In a toy's leg drive, a stainless steel gear turns on this fixed axle. All x are measured along it from the case's joint plane, in mm.

- The gear's bore is 2.1, from x -9.5 to 6.
- The axle rests in blind holes in two plastic case halves, 2.03 across at the floor and widening 1° a side. Their mouths lie at x -9.7 and 6.2, their floors at x -11.1 and 11.1.
- Worst load, when a child forces a leg: 85 N across the axle at x -5.7, from the leg's gear, and 25 N at x 3.8, from the pinion that holds this gear.
- In use the gear turns at up to 115 rpm, greased once for life.
- It must not gall or seize against stainless steel.
- 200,000 a year, pushed in by hand.

The bores leave little choice of size, so the question is the material. A steel axle in a stainless gear may gall once the grease thins. Phosphor bronze runs well on steel, and drawn wire comes to size, so the piece is only sawn off and its ends broken in a tumbling barrel.

It is 2.0 mm thick and 22 long: 0.03 mm of play at the holes' floors, 0.1 in the gear, and 0.2 in length so that the case closes.

The holes widen, so at worst it is held only at its ends. With both loads taken the same way, it bends most at x -5.7: (85 × 16.7 + 25 × 7.2) / 22 × 5.3 = 385 N mm, over 0.785 mm³ about 490 MPa. Hard-drawn wire bears that. Averaged over the gear's 15.5 mm, the pressure is (85 + 25) / (2 × 15.5) = 3.5 MPa, with more at the loaded end. A plain rod needs no head or groove, as the blind holes keep it in.

CAD program (build123d, mm):

```python
"""Bronze pin. The steel middle gear turns on it, greased.

It is drawn along Z from its end: Z = 0 lies at x -11 in the case.
"""

from math import radians, tan
from build123d import *

GEAR_PIN = (2, 22)


def point(axis, along, a, b):
    """The point that lies `along` an axis, at (a, b) in the two other axes: (y, z), (x, z) or (x, y)."""
    return Vector({"X": (along, a, b), "Y": (a, along, b), "Z": (a, b, along)}[axis])


def rod(axis, at, start, end, d, draft=0.0):
    """A round of diameter d at start, which widens toward end by its draft."""
    a, b = point(axis, start, *at), point(axis, end, *at)
    base, length = Plane(a, z_dir=b - a), abs(end - start)
    return Solid.make_cone(d / 2, d / 2 + length * tan(radians(draft)), length, base) if draft else Solid.make_cylinder(d / 2, length, base)


with BuildPart() as pin:
    add(rod("Z", (0, 0), 0, GEAR_PIN[1], GEAR_PIN[0]))

result = pin.part
```
